Carries a robot's swivelling column and lets its cables through. z = 0 is the deck's top; angles are from the arm's direction.
- Column foot, above: 20 mm bore, seat at z = 3.5, M4 threads on radius 21 at 75, 180 and -75 degrees.
- Two 6005 bearings (bore 25), z = -8 to -20 and -48 to -60, inner rings spaced by a ring.
- Around it, fixed: 41 mm opening from z = -8 to -4.5, 54 mm above that.
- Below the bearings: support ring to z = -62, 25 mm bore pulley to -78 with its set screws at -65.5, a 1 mm sensor vane to -79, KM5 nut (M25 x 1.5) to -86. The vane's hole has a flat 11.45 mm from the axis, facing -22 degrees.
- Three cables in a row, reaching 6.1 mm from the axis. They twist 120 degrees each way and bend away below.
- Loads: 1.2 N m drive; 8.8 N m tilting.
- Yearly need: 150.

The cables set the inside and the bearings the outside. A 14 mm bore leaves 0.9 mm beside the outermost cable. In a 25 mm shaft the tilting load gives 8,800 / 1,383 = 6.4 MPa, so free-cutting steel is ample, and it threads cleanly.

Bearing seat, 30 mm shoulder and thread are turned in one chucking, which keeps them true to each other. The shoulder takes the upper inner ring; the nut clamps the whole stack against it.

A 52 mm flange, 6 mm thick, carries the column, with a 19.96 mm pilot for its bore. The three screws are countersunk from below, so nothing stands out over the fixed housing.

One flat, 1.2 mm deep from z = -63 down, serves both a pulley screw and the vane, and leaves 4.3 mm of wall. The bore's lower edge has a 2.5 mm radius to spare the cables.

The model, in build123d:

```python
"""Hollow shaft. Carries the column and lets its cables through; the end is threaded M25 x 1.5"""

import math
from build123d import *

DOWN = (0, 0, -1)
BELOW = (Align.CENTER, Align.CENTER, Align.MAX)
LEAD_IN = 0.5  # chamfer of bores, spigots and shaft ends
CLEAR = {2: 2.4, 2.5: 2.9, 3: 3.4, 4: 4.5, 5: 5.5}  # ISO 273 clearance holes
SINK_D = 9  # countersink for ISO 10642 M4
BEARING_BORE = 25
BEARING_W = 12
BEARING_TOP, BEARING_SPAN = -8, 40
HOUSING_END = BEARING_TOP - BEARING_SPAN - BEARING_W
SHAFT_BORE, SHAFT_FLANGE, SHAFT_FLANGE_Z, SHAFT_SHOULDER, SHAFT_PILOT = 14, 52, (-2.5, 3.5), 30, 20
SHAFT_END = -87
SHAFT_MOUTH = 2.5  # the radius that the cables leave over
SHAFT_FLAT, FLAT_END, FLAT_ANGLE = 11.3, HOUSING_END - 3, -22
SHAFT_BOLT_R, SHAFT_BOLT_ANGLES = 21, (75, 180, -75)


def polar(r, angle, z=0):
    return Vector(r * math.cos(math.radians(angle)), r * math.sin(math.radians(angle)), z)


def level(z, points):
    return [(x, y, z) for x, y, *_ in points]


def seats(way, points, frame=Location()):
    """Places on a face that looks that way."""
    return [frame * Location(Plane(Vector(point), z_dir=way)) for point in points]


def block(x, y, z, mode=Mode.ADD):
    """A box between three pairs of limits."""
    with Locations((sum(x) / 2, sum(y) / 2, sum(z) / 2)):
        Box(abs(x[1] - x[0]), abs(y[1] - y[0]), abs(z[1] - z[0]), mode=mode)


def across(width, middle=0):
    return middle - width / 2, middle + width / 2


def bore(d, depth, way, points, mouth=0):
    """Holes into a face that looks that way; mouth is the diameter of a 90 degree countersink."""
    with Locations(*seats(way, points)):
        Cylinder(d / 2, depth, align=BELOW, mode=Mode.SUBTRACT)
        if mouth:
            Cone(d / 2, mouth / 2, (mouth - d) / 2, align=BELOW, mode=Mode.SUBTRACT)


def turned(*outline):
    """A body of revolution about z, from (diameter, z) corners; a third number chamfers that corner."""
    with BuildSketch() as section:
        Polygon(*[(d / 2, z) for d, z, *_ in outline], align=None)
        for d, z, *edge in outline:
            if edge:
                chamfer(section.vertices().sort_by_distance((d / 2, z))[0], edge[0])
    revolve(Plane.XZ * section.sketch, Axis.Z)


SHAFT_BOLTS = [polar(SHAFT_BOLT_R, angle) for angle in SHAFT_BOLT_ANGLES]

low, high = SHAFT_FLANGE_Z
seat, pilot = BEARING_BORE - 0.01, SHAFT_PILOT - 0.04  # 6005 bore, h6
with BuildPart() as shaft:
    turned((SHAFT_BORE, high + 4, LEAD_IN), (pilot, high + 4, LEAD_IN), (pilot, high), (SHAFT_FLANGE, high, LEAD_IN), (SHAFT_FLANGE, low),
           (SHAFT_SHOULDER, low), (SHAFT_SHOULDER, BEARING_TOP), (seat, BEARING_TOP), (seat, SHAFT_END, 1), (SHAFT_BORE, SHAFT_END))
    fillet(shaft.edges().group_by(Axis.Z)[0].sort_by(SortBy.RADIUS)[0], SHAFT_MOUTH)
    with Locations(Rot(0, 0, FLAT_ANGLE)):  # for the pulley's set screw and the vane
        block((SHAFT_FLAT, BEARING_BORE), across(BEARING_BORE), (SHAFT_END, FLAT_END), Mode.SUBTRACT)
    bore(CLEAR[4], high - low, DOWN, level(low, SHAFT_BOLTS), SINK_D)

result = shaft.part
```
